- One of two panels that form the lower front face of a plough's outer board.
- Datum: the board's lower inner corner.
- The whole face is 3,420 long. It runs from the foot up to a ledge at 1,055.
- Ribs behind: 10 thick, at 570 pitch from the inner end; one stands at mid-length, 1,710. A lengthwise stringer runs behind at 750 up.
- Separate wear plates cover the front up to 460.
- Load: at the full tow of 1.47 MN, soil spread over both boards presses with 0.14 MPa. Boulders also strike it.
- Flooded behind, sea water both sides.
- Eight a year.

Soil pressure between the ribs sets the thickness. Over a clear span of 560 mm, with both edges held, 15 mm plate sees 0.14 × 560² / (2 × 15²) = 98 MPa. That leaves S355 a good reserve. A boulder's point load can still dent the skin between ribs, and the ribs and the stringer carry it on.

Each panel is a rectangle, 1,708 × 1,055 mm, cut from plate and bevelled along one end. The two are identical. They meet over the middle rib with a 4 mm gap, so the seam has steel behind it. Between square edges, though, a slot 4 mm wide and 15 mm deep is too narrow to weld soundly down to the rib. So each one's seam edge is bevelled from the front, at 30° through the full 15 mm. That opens the slot to 21 mm at the front, and the weld can reach the rib as well as both panels. The outer panel is the inner one turned half round in its own plane, which brings its bevel to the seam. Where the wear plates cover the seam, its weld is ground flush before they go on.

There are no holes. The wear plates are welded on, and flooding is left to the openings behind. The skin is painted with the finished board.

CAD program (CadQuery, mm):

```python
"""Tertiary lower skin, drawn as the inner panel: the board's lower inner corner is at x = 0, y = 420, y points up and z to the front."""

import cadquery as cq

SKIN = 15
THICK = 25
HIGH_BOTTOM = 1450
TIP_S = 7070
JOINT_S = 3650
BOARD_BOTTOM = 420
LEDGE_Z = HIGH_BOTTOM + THICK
PANEL_L, PANEL_GAP = (TIP_S - JOINT_S) / 2, 4
SEAM_BEVEL = SKIN / 3**0.5  # 30 degrees through the whole thickness

end = PANEL_L - PANEL_GAP / 2

# The seam edge is bevelled from the front, so that the weld reaches the rib behind
result = (
    cq.Workplane("XZ", origin=(0, LEDGE_Z, 0))
    .polyline(
        [
            (0, -SKIN / 2),
            (end, -SKIN / 2),
            (end - SEAM_BEVEL, SKIN / 2),
            (0, SKIN / 2),
        ]
    )
    .close()
    .extrude(LEDGE_Z - BOARD_BOTTOM)
)
```
